Two upright posts hold up the front of a control console on a street machine; 300 are needed a year. Each stands on a level 25 mm square sill, whose top is the datum, with a 25 mm round leg on the same axis below. A rail 25 mm wide butts against the post's rear face from 312 to 372 mm up, its top falling forward at 34°, and the console rests on that slope across the post as well. A 25 mm square cross rail meets the inner face with its axis 342.5 mm up, and a panel tab sits on the rear face at 107 mm. The worst load is a 250 N fore-and-aft pull on the console's handle, arriving at the rail's end, 342 mm up. The post stands outdoors.

The sill, the leg and both rails are 25 mm wide, so a 25 mm square tube gives flat faces for each weld and lines up with the sill and the leg below.

The wall follows from the pull on the handle. If this post took it alone as a cantilever, the moment at the sill would be 250 x 342 = 85.5 N m. With the tube's 2 mm corners, a 1 mm wall has a section modulus of 707 mm³, so the stress is 121 MPa, a third of the yield of S355. A heavier wall would only add mass.

The foot is sawn square to sit on the sill. The top is mitred at 34° to continue the rail's slope, so the console finds one plane with no step. On the centre line the post is 363.5 mm long.

A 1 mm steel plate, 22 x 26 mm, closes the top. The console's side stands 2 mm in from the post's outer face, which on an open top would leave a 1 mm slit where rain runs into the hollow, and the sill lets none out, so the thin wall would rust from within. The plate is let in flush with the mitre and welded all round, and the weld is ground flush to keep the console's plane. Along the slope the hollow measures 27.7 mm, of which the tilt of the plate's square edges takes 0.7 mm, so 26 mm leaves 1 mm to spare.

There are no holes: the rails and the tab are welded to its faces.

CAD program (build123d, mm):

```python
"""Front post."""

import math
from dataclasses import dataclass, replace
from build123d import *

X = Vector(1, 0, 0)
Z = Vector(0, 0, 1)


def sin(degrees):
    return math.sin(math.radians(degrees))


def cos(degrees):
    return math.cos(math.radians(degrees))


def tan(degrees):
    return math.tan(math.radians(degrees))


def at(point, normal=Z, x=None):
    """A place with its z along the normal: the seat of a screw head, the mouth of a hole."""
    return Plane(Vector(point), x_dir=x, z_dir=normal).location


@dataclass(frozen=True)
class Tube:
    """A member of the frame: its centre line from corner to corner, its section, and how its ends meet the others."""
    path: tuple
    d: float
    wall: float = 1.2
    bend: float = 0
    width: float = 0  # a box section, d deep along "deep"
    deep: Vector = None
    start: tuple = ()  # (axis, diameter) of each round tube that this end is notched to
    end: tuple = ()
    cuts: tuple = (None, None)  # normals of the faces that mitred ends meet
    holes: tuple = ()  # (point, axis, diameter), through both walls

    @property
    def plane(self):
        a, b, *rest = self.path
        way = (b - a).normalized()
        side = rest[0] - b if rest else self.deep
        return Plane(a, x_dir=None if side is None else side - way * side.dot(way), z_dir=way)

    @property
    def place(self):
        return self.plane.location

    def way(self, leg):
        return (self.path[leg + 1] - self.path[leg]).normalized()

    def point(self, leg, z):
        return self.path[leg] + self.way(leg) * ((z - self.path[leg].Z) / self.way(leg).Z)

    def local(self, vector):
        return Vector(*(vector.dot(axis) for axis in (self.plane.x_dir, self.plane.y_dir, self.plane.z_dir)))

    def corners(self):
        """The centre line from the piece's origin; a notched end stops short, so that its horns keep a land."""
        points = [self.local(p - self.path[0]) for p in self.path]
        land = HORN_LAND_BOX if self.width else HORN_LAND
        points[0] += Z * land * bool(self.start)
        points[-1] -= (points[-1] - points[-2]).normalized() * land * bool(self.end)
        return points

    def drillings(self):
        """Notches and holes from the piece's origin: centre, axis, diameter and half the length."""
        out = []
        for point, way, mates in ((self.path[0], self.way(0), self.start), (self.path[-1], self.way(len(self.path) - 2), self.end)):
            for axis, d, *shift in mates:
                slant = max(axis.normalized().cross(way).length, 0.25)
                out.append((point + (shift[0] if shift else Vector()), axis, d, (self.d + d) / 2 / slant + 5))
        out += [(point, axis, d, self.d / 2 + 2) for point, axis, d in self.holes]
        return [(self.local(p - self.path[0]), self.local(axis.normalized()), d, half) for p, axis, d, half in out]

    def mirrored(self):
        def over(v):
            return Vector(v.X, -v.Y, v.Z)
        return replace(self, path=tuple(map(over, self.path)), start=tuple((over(a), d) for a, d in self.start), end=tuple((over(a), d) for a, d in self.end))


SQUARE, DEEP, BOX_RADIUS = 25, 50, 2
LIGHT_WALL = 1
PLATE_T = 1  # the plate that closes the mitred top
HORN_LAND, HORN_LAND_BOX = 3, 5  # the notcher leaves no knife edge
INSIDE = 255
SIDE = INSIDE + SQUARE / 2
FRONT_X = -555
REAR_POST_X = -295
SILL_Z = 633
DESK_Z = 1155
DESK_SLOPE = 34


def side(x, z):
    return Vector(x, -SIDE, z)


def box_tube(a, b, d, deep, wall=LIGHT_WALL, **ends):
    return Tube((a, b), d, wall, width=SQUARE, deep=deep, **ends)


DESK_UP = Vector(-sin(DESK_SLOPE), 0, cos(DESK_SLOPE))
DESK_REAR = REAR_POST_X - DEEP / 2


def desk(x, below=0):
    """The height of the slope that the console stands on."""
    return DESK_Z + (x - DESK_REAR) * tan(DESK_SLOPE) - below / cos(DESK_SLOPE)


FRONT_POST = box_tube(side(FRONT_X, SILL_Z), side(FRONT_X, desk(FRONT_X)), SQUARE, X, cuts=(None, DESK_UP))
tube = FRONT_POST

corners = tube.corners()
stock = [tube.d * (cut is not None) for cut in tube.cuts]
with BuildPart() as piece:
    with BuildLine() as line:
        if tube.bend:
            FilletPolyline(*corners, radius=tube.bend)
        else:
            Line(corners[0] - Z * stock[0], corners[1] + Z * stock[1])
    with BuildSketch(Plane.XY.offset(corners[0].Z - stock[0])):
        if tube.width:
            RectangleRounded(tube.d, tube.width, BOX_RADIUS)
            RectangleRounded(tube.d - 2 * tube.wall, tube.width - 2 * tube.wall, BOX_RADIUS - tube.wall, mode=Mode.SUBTRACT)
        else:
            Circle(tube.d / 2)
            Circle(tube.d / 2 - tube.wall, mode=Mode.SUBTRACT)
    sweep(path=line.line)
    for cut, corner, keep in zip(tube.cuts, (corners[0], corners[-1]), (Keep.TOP, Keep.BOTTOM)):
        if cut is not None:
            normal = tube.local(cut)
            split(bisect_by=Plane(corner, z_dir=normal * math.copysign(1, normal.Z)), keep=keep)
    for centre, axis, d, half in tube.drillings():
        with Locations(at(centre, axis) * Rot(0, 0, 37)):
            Cylinder(d / 2 + 0.01, 2 * half, mode=Mode.SUBTRACT)
    across = tube.d - tube.wall  # the plate, 22 x 26, is drawn with its weld, to the middle of the walls
    with BuildSketch(at(corners[-1], DESK_UP, (cos(DESK_SLOPE), 0, sin(DESK_SLOPE)))) as top:
        RectangleRounded(across / cos(DESK_SLOPE), across, BOX_RADIUS)
    extrude(top.sketch, amount=PLATE_T / cos(DESK_SLOPE), dir=-Z)

result = piece.part
```
